Needed: 120 fixed pins a year, each carrying one front wheel of a rail cart.

Use the middle of the wheel box as datum. The pin sits in 40 mm bores in two 12 mm side plates whose outer faces are 82 mm from the datum on either side. The wheel's two bearings have 40 mm bores and are centred 28 mm to each side. The wheel turns and the pin must not.

On the outboard plate lies a keeper, 6 mm thick, with its straight edge 14.3 mm from the pin's axis. It has to stop the pin from turning and from sliding either way. Fitters push the pin in from outboard, through plates, spacers and bearings, and there are 300 mm free beyond the outboard plate.

The wheel carries 22 kN at worst.

Half the wheel's load acts at each bearing, 48 mm from the middle of the nearest plate: 11 kN × 48 mm = 528 N m. A 40 mm round has a section modulus of 6.28 cm³, so it sees 84 MPa. C45 carries that without heat treatment.

The pin is turned to 39.97 mm, a sliding fit in bearings and plates, since it has to pass through all of them by hand. Chamfers of 2 mm lead it in. It is 180 mm long: flush with the inboard plate, and 16 mm proud of the outboard one.

In that proud end a slot is milled on one side, starting at the plate's face. It is 6.3 mm wide for the 6 mm keeper, and its floor is a flat 14 mm from the axis, 0.3 mm clear of the keeper's edge. The slot's flanks hold the pin endways and its floor stops it turning. The slot lies outside the plate, so it doesn't weaken the loaded length.

The part in CadQuery (millimetres):

```python
"""Wheel pin. z = 0 is the middle of the wheel box; the keeper's slot lies outboard."""

import cadquery as cq

BEARING_6208 = (40, 80, 18)
BOX_W = 164
WHEEL_CHAMFER = 2
PIN_D = BEARING_6208[0] - 0.03
PIN_OUT = 16
KEEPER_SLOT = 6.3
KEEPER_FLAT = 14

pin = (
    cq.Workplane("XY", origin=(0, 0, BOX_W / 2))
    .circle(PIN_D / 2)
    .extrude(-(BOX_W + PIN_OUT))
    .edges("%CIRCLE")
    .chamfer(WHEEL_CHAMFER)
)
slot = cq.Workplane("XY", origin=(KEEPER_FLAT, 0, -BOX_W / 2 - KEEPER_SLOT)).box(
    PIN_D, PIN_D, KEEPER_SLOT, centered=(False, True, False)
)

result = pin.cut(slot)
```
